A satellite receiver must stand clear above the drone, on a thin mast at the root of one arm. Please design what joins mast and arm. 150 a year.

Datum: the arm's axis where it leaves the frame, x outboard, z up. The arm root there is a round sleeve, 46 mm across, free from x = 6 to x = 34. A clamping lug, 16 mm wide, hangs from its underside. The arm's own 4 mm rivets go in level from both sides at x = 20 and may be made longer.

The mast is a 6 mm carbon rod. It stands upright at x = 24, y = -10, with its lower end at z = 45. The receiver weighs 50 g and reaches z = 225. Allow for a 10 N knock at that height, plus vibration, sun and pesticide.

The part joins an upright rod to a level sleeve, off centre, and only 150 a year are needed. Printed PA12 makes that in one piece without tooling.

The lower half is a horseshoe, 24 mm long with a 4 mm wall. Its sides run straight down below the axis, so it drops over the sleeve from above, and they end 12 mm below the axis, clear of the lug. The arm's rivets pass through 4.4 mm holes and hold it, so the arm needs no new holes.

The post above is 18 mm thick at the foot and narrows to 14 mm. A bore of 6.4 mm from z = 45 up to the top at z = 70 takes 25 mm of the rod, with play for glue.

The knock bends the post most where it has just narrowed, at z = 50: 10 N × 175 mm on 257 mm³ is 7 MPa, little for PA12.

CAD program (CadQuery, mm):

```python
"""Mast foot."""

import cadquery as cq

SLEEVE_R = 23
ROOT_FLANGE_T = 6
ROOT_END = 34
ROOT_RIVET_X = 20
SADDLE_WALL = 4
MAST_AT = (24, -10)
MAST_D = 6
MAST_FOOT_TOP = 70
MAST_Z = (45, 200)
PRINT_PLAY = 0.4


def saddle(body, xs, rivet_x):
    """A horseshoe that slips over an arm's sleeve, with a hole for each rivet."""
    out = SLEEVE_R + SADDLE_WALL
    bore_r = SLEEVE_R + 0.025
    length = xs[1] - xs[0]
    horseshoe = (
        cq.Workplane("YZ", origin=(xs[0], 0, 0))
        .moveTo(out, 0)
        .threePointArc((0, out), (-out, 0))
        .lineTo(-out, -12)
        .lineTo(out, -12)
        .close()
        .extrude(length)
        .edges("|X and <Z")
        .fillet(2)
    )
    bore = cq.Workplane("YZ", origin=(xs[0] - 5, 0, 0)).circle(bore_r).extrude(length + 10)
    mouth = cq.Workplane("XY", origin=(xs[0], 0, -20)).box(length, 2 * bore_r, 20, centered=(False, True, False))
    rivet = cq.Workplane("XZ", origin=(rivet_x, 0, 0)).circle((4 + PRINT_PLAY) / 2).extrude(out, both=True)
    return body.union(horseshoe).cut(bore).cut(mouth).cut(rivet)


foot = (
    cq.Workplane("XZ", origin=(*MAST_AT, 0))
    .polyline([(0, 14), (9, 14), (9, 38), (7, 50), (7, MAST_FOOT_TOP), (0, MAST_FOOT_TOP)])
    .close()
    .revolve(360, (0, 0, 0), (0, 1, 0))
    .faces(">Z")
    .edges()
    .fillet(1)
)
foot = saddle(foot, (ROOT_FLANGE_T + 2, ROOT_END - 2), ROOT_RIVET_X)
mast = cq.Workplane("XY", origin=(*MAST_AT, MAST_Z[0])).circle((MAST_D + PRINT_PLAY) / 2).extrude(MAST_FOOT_TOP)

result = foot.cut(mast)
```
